- Carries the two rocking wheel arms of a storage robot, one at each end, and joins them across the chassis.
- Datum: the robot's centre line. Two 8 mm chassis plates, with inner faces 236 mm to each side, have 30 mm bores for it.
- Outside each plate sits an arm hub with two flanged bronze bushes of 30 mm bore, 99 mm long over the flanges. It must turn freely and stay on.
- Each arm rocks 2 degrees either way. Laden, it pushes up with 2,350 N, acting 88 mm outside the plate's outer face.
- The axle itself must neither turn nor wander in the plates.
- It is pushed in from one side, through both plates.
- Indoors, dry, with floor dust.
- 100 a year.

The arms hang outside the frame, so bending is the main load. 2,350 N x 88 mm is 207 N m, and a 30 mm bar sees 78 MPa from it, which C45 carries with ample reserve. Because the axle is one piece, the equal moments of both arms meet within it instead of twisting the chassis plates.

It is bright round bar, faced to 688 mm, tapped at both ends and ground to 29.96 mm over its whole length. That gives the bushes 0.04 mm of clearance and lets the axle slide through both plates. With no shoulder, it can go in from either side.

Each end stands 100 mm outside its plate, 1 mm more than the hub with its flanges, so a large washer under an M10 screw keeps the arm on without clamping it. The threads are 25 mm deep. Set screws in the chassis plates hold the plain shank. The ends have 1 mm chamfers to spare the bushes, and the steel is blackened.

The part in FreeCAD (millimetres):

```python
"""Pivot axle.

It is built along z, with z = 0 on the robot's centre line.
"""

import FreeCAD as App
import Part
from FreeCAD import Vector

PIVOT_D = 30
PIVOT_HALF = 344
SLIP = 0.04  # the axle is this much under the bores that it goes into
THREAD = {10: 1.5}  # pitch by size
SIDES = (-1, 1)


def rod(d, z0, z1, lead):
    """A rod with chamfered ends."""
    body = Part.makeCylinder(d / 2, z1 - z0, Vector(0, 0, z0))
    rims = [e for e in body.Edges if isinstance(e.Curve, Part.Circle)]
    return body.makeChamfer(lead, rims)


def blind_threads(body, size, length, start, way):
    """Tapped two pitches past length, and drilled three more."""
    pitch = THREAD[size]
    core, floor = size - pitch, length + 5 * pitch
    body = body.cut(Part.makeCylinder(size / 2, length + 2 * pitch, start, way))
    body = body.cut(Part.makeCylinder(core / 2, floor, start, way))
    return body.cut(Part.makeCone(core / 2, 0, 0.3 * core, start + way * floor, way))


axle = rod(PIVOT_D - SLIP, -PIVOT_HALF, PIVOT_HALF, 1)

# Cap screws M10x25, whose heads bear 3 mm beyond the ends
for s in SIDES:
    axle = blind_threads(axle, 10, 25, Vector(0, 0, s * (PIVOT_HALF + 3)), Vector(0, 0, -s))

result = axle
Part.show(result)
```
